This housing joins a robot's roll shaft to its wrist's bend axis. Zero is where the axes cross; x points to the tool, z along the bend axis.

- Roll shaft: flange at x −197, 174 mm across, eight M8 threads on a 132 circle, ±14° and ±42° from each side.
- Gear cartridge: enters there, 80 across to x −140, O-ring at −150, then 75 across.
- Bend reducer: spigot 134 × 10, flange 166 on z 52, M8 holes every 30° on a 150 circle.
- Below: ring 55 × 60 × 25 pressed on, ending at z −84; inside it two bearings 15 × 32 × 9 between −84 and −50, a seal 26 × 4 above, and a keeper with two M4.
- The swinging arm stays outside radius 98 up to z 26, outside 124 from z 38 to 63, and below z −62. Its cap, 128 in radius, turns above z 63.
- Two shells, bore 168, cover x −196 to −148, each held by two M4 at x −172, 22° from the z direction.
- Zero of the bend axis: with the wrist straight, a 10 mm gauge pin passes through the arm's cap into the housing's top at x −100, 8 deep.

Peak torque is 1,070 N·m on either axis. Gears run in grease. 400 yearly.

Two crossing hollow cylinders are natural work for a core, so the housing is sand-cast in A356 and milled at its seats.

The body has a radius of 84 mm round a 116 mm room. That 26 mm wall gives the reducer's M8 threads, at radius 75, metal on both sides. There are eleven, not twelve: the one over the neck would break into the grease. The top flares to radius 118.

Screws to the roll shaft can't come from inside, where the cartridge sits. They go in from the sides, through pockets 35 mm long behind a 12 mm flange, and the shells then close these. Each M8 carries 1,070 / (8 × 0.066) = 2.0 kN by friction, with little reserve.

An 18° cone leads the O-ring into the 80 mm bore. The lower journal is milled to 55 mm for its ring, and bored 32 for the bearings. An M12 port on a spot face serves for grease.

The part in CadQuery (millimetres):

```python
"""Wrist housing."""

import math
import cadquery as cq

PITCH = {4: 0.7, 8: 1.25}
CORE = {4: 3.3, 8: 6.8}  # tap drills
CLEAR = {8: 9}
FINE = 1.5  # pitch of the ports for oil, water, air and cables; DIN 3852
CAPTIVE = {8: (16, 1.6)}  # washers that are rolled captive on their screws; ISO 10644
POINT = 0.3  # length of a drill's point, in diameters
LEAD = 0.4  # lead-in of a bore that fits


def tan(degrees):
    return math.tan(math.radians(degrees))


def polar(r, angle):
    return r * math.cos(math.radians(angle)), r * math.sin(math.radians(angle))


def revolved(profile):
    """A solid about Z from its (r, z) corners; a third number rounds that corner."""
    flat = cq.Sketch().polygon([p[:2] for p in profile + profile[:1]])
    for p in profile:
        if len(p) > 2:
            corner = cq.selectors.NearestToPointSelector((p[0], p[1], 0))
            flat = flat.reset().vertices(corner).fillet(p[2])
    return cq.Workplane("XZ").placeSketch(flat.reset()).revolve(360, (0, 0, 0), (0, 1, 0))


def tapped(m, deep, drilled_deep=0):
    """One blind tapped hole, down from z = 0."""
    core = CORE[m]
    drilled_deep = drilled_deep or deep + math.ceil(3 * PITCH[m])
    return revolved([
        (0, 0), (m / 2, 0), (m / 2, -deep), (core / 2, -deep),
        (core / 2, -drilled_deep), (0, -drilled_deep - POINT * core),
    ]).val()


GAUGE_D = 10
RING_GRIP = 0.01
MILLED_PLAY = 0.15
WAVE_FLANGE = 166
WAVE_BODY = 134
WAVE_SPIGOT = 10
WAVE_BOLT_R = 75
CROSS_SEAL = (15, 26, 4)
HAND_FACE = -197
HAND_BOLTS = [polar(66, side + a) for side in (0, 180) for a in (-42, -14, 14, 42)]
SLEEVE_D = 80
HAND_BOTTOM, HAND_TOP, A5_SEAT, HAND_FLOOR, JOURNAL_END, CROSS_SEAT = -58, 60, 52, -46, -84, -50
SWING_BEARING, CROSS_BEARING = (60, 85, 13), (15, 32, 9)
JOURNAL_RING = (55, SWING_BEARING[0], 25)
JOURNAL_TOP = JOURNAL_END + JOURNAL_RING[2]
A5_CLOCK, NECK_ROOM = 15, SLEEVE_D + 2
A5_BOLTS = [polar(WAVE_BOLT_R, a) for a in range(0, 360, 2 * A5_CLOCK) if a != 180]  # none over the neck, where it would break into the grease
HAND_R = 84
HAND_BODY = [(0, JOURNAL_END), (36, JOURNAL_END), (38, HAND_BOTTOM - 3), (HAND_R, HAND_BOTTOM - 3, 14), (HAND_R, 22, 20), (118, 54, 4), (118, HAND_TOP), (0, HAND_TOP)]
HAND_NECK = [(0, HAND_FACE), (HAND_R, HAND_FACE), (HAND_R, -144, 3), (56, -131, 12), (56, -40), (0, -40)]
HAND_ROOM, PLUG_ANGLE, SPOT_FACE = 116, -100, (20, 2)  # a plug's seat: diameter, depth
OIL_PLUG = cq.Plane(origin=(*polar(HAND_R + 1, PLUG_ANGLE), 0), xDir=(0, 0, -1), normal=(*polar(1, PLUG_ANGLE), 0))
HAND_FLANGE, HAND_POCKET, RING_LEAD = 12, (35, 24), (3, 18)  # the lead-in for the sleeve's O-ring: length, angle
COLLAR_LONG, COLLAR_SCREW_ANGLE = 49, 68
KEEPER_SCREWS = [(0, -23), (0, 23)]
A5_GAUGE = (-100, 0)

# body, neck and the boss of the oil plug
hand = (
    revolved(HAND_BODY)
    .union(revolved(HAND_NECK).rotate((0, 0, 0), (0, 1, 0), 90))
    .union(cq.Workplane(obj=cq.Solid.makeCone(13, 9.5, 12, cq.Vector(0, 0, SPOT_FACE[1] - 12)).moved(OIL_PLUG.location)))
)

# room and seats about Z, from the journal's end to the top
cross_r = (CROSS_BEARING[1] - RING_GRIP) / 2
spigot_r = (WAVE_BODY + MILLED_PLAY) / 2
spigot_floor = A5_SEAT - WAVE_SPIGOT - 2
flange_r = (WAVE_FLANGE + 4) / 2
hand = hand.cut(revolved([
    (0, JOURNAL_END),
    (cross_r + LEAD, JOURNAL_END),
    (cross_r, JOURNAL_END + LEAD),
    (cross_r, CROSS_SEAT),
    (CROSS_SEAL[1] / 2, CROSS_SEAT),
    (CROSS_SEAL[1] / 2, HAND_FLOOR),
    (HAND_ROOM / 2, HAND_FLOOR),
    (HAND_ROOM / 2, spigot_floor),
    (spigot_r, spigot_floor),
    (spigot_r, A5_SEAT - LEAD),
    (spigot_r + LEAD, A5_SEAT),
    (flange_r, A5_SEAT),
    (flange_r, HAND_TOP),
    (0, HAND_TOP),
]))

# journal and underside
journal_r = (JOURNAL_RING[0] + 0.02) / 2
hand = hand.cut(revolved([
    (journal_r, JOURNAL_END), (95, JOURNAL_END), (95, HAND_BOTTOM),
    (31, HAND_BOTTOM), (31, JOURNAL_TOP), (journal_r, JOURNAL_TOP),
]))

# sleeve's bore and room in the neck
sleeve_r, neck_r = SLEEVE_D / 2, NECK_ROOM / 2
neck_bore = revolved([
    (0, HAND_FACE),
    (sleeve_r + RING_LEAD[0] * tan(RING_LEAD[1]), HAND_FACE),
    (sleeve_r, HAND_FACE + RING_LEAD[0]),
    (sleeve_r, -137 - (neck_r - sleeve_r) / tan(RING_LEAD[1])),
    (neck_r, -137),
    (neck_r, 0),
    (0, 0),
])
hand = hand.cut(neck_bore.rotate((0, 0, 0), (0, 1, 0), 90))

# pockets for the screws of the neck's flange
for y, z in HAND_BOLTS:
    floor = math.copysign(abs(y) - CAPTIVE[8][0] / 2 - 0.5, y)
    pocket = (
        cq.Workplane("XZ", origin=(HAND_FACE + HAND_FLANGE + HAND_POCKET[0] / 2, floor, z))
        .rect(*HAND_POCKET)
        .extrude(-floor)
        .edges("|Y")
        .fillet(5)
    )
    hand = hand.cut(pocket)
hand = hand.cut(
    cq.Workplane("YZ", origin=(HAND_FACE, 0, 0)).pushPoints(HAND_BOLTS).circle(CLEAR[8] / 2).extrude(HAND_FLANGE)
)

# oil plug: spot face, thread and drilled hole
hand = (
    hand.cut(cq.Workplane(OIL_PLUG).circle(15).extrude(SPOT_FACE[1]))
    .cut(cq.Workplane(OIL_PLUG).circle(12 / 2).extrude(-13))
    .cut(cq.Workplane(OIL_PLUG).circle((12 - FINE) / 2).extrude(-40))
)

# tapped holes
a5_thread = tapped(8, 19, 22)
m4_thread = tapped(4, 11)
hand = hand.cut(
    cq.Workplane("XY", origin=(0, 0, A5_SEAT))
    .pushPoints(A5_BOLTS)
    .eachpoint(lambda at: a5_thread.moved(at), True)
)
hand = hand.cut(
    cq.Workplane(cq.Plane(origin=(0, 0, JOURNAL_END), xDir=(1, 0, 0), normal=(0, 0, -1)))
    .pushPoints(KEEPER_SCREWS)
    .eachpoint(lambda at: m4_thread.moved(at), True)
)
for side in (0, 180):
    for s in (-1, 1):
        angle = side + s * COLLAR_SCREW_ANGLE
        seat = cq.Plane(
            origin=(HAND_FACE + 0.5 + COLLAR_LONG / 2, *polar(HAND_R, angle)),
            xDir=(1, 0, 0),
            normal=(0, *polar(1, angle)),
        )
        hand = hand.cut(cq.Workplane(obj=m4_thread.moved(seat.location)))

# gauge hole
gauge = revolved([(0, 0), (GAUGE_D / 2, 0), (GAUGE_D / 2, -8), (0, -8 - POINT * GAUGE_D)])
hand = hand.cut(gauge.translate((*A5_GAUGE, HAND_TOP)))

result = hand
```
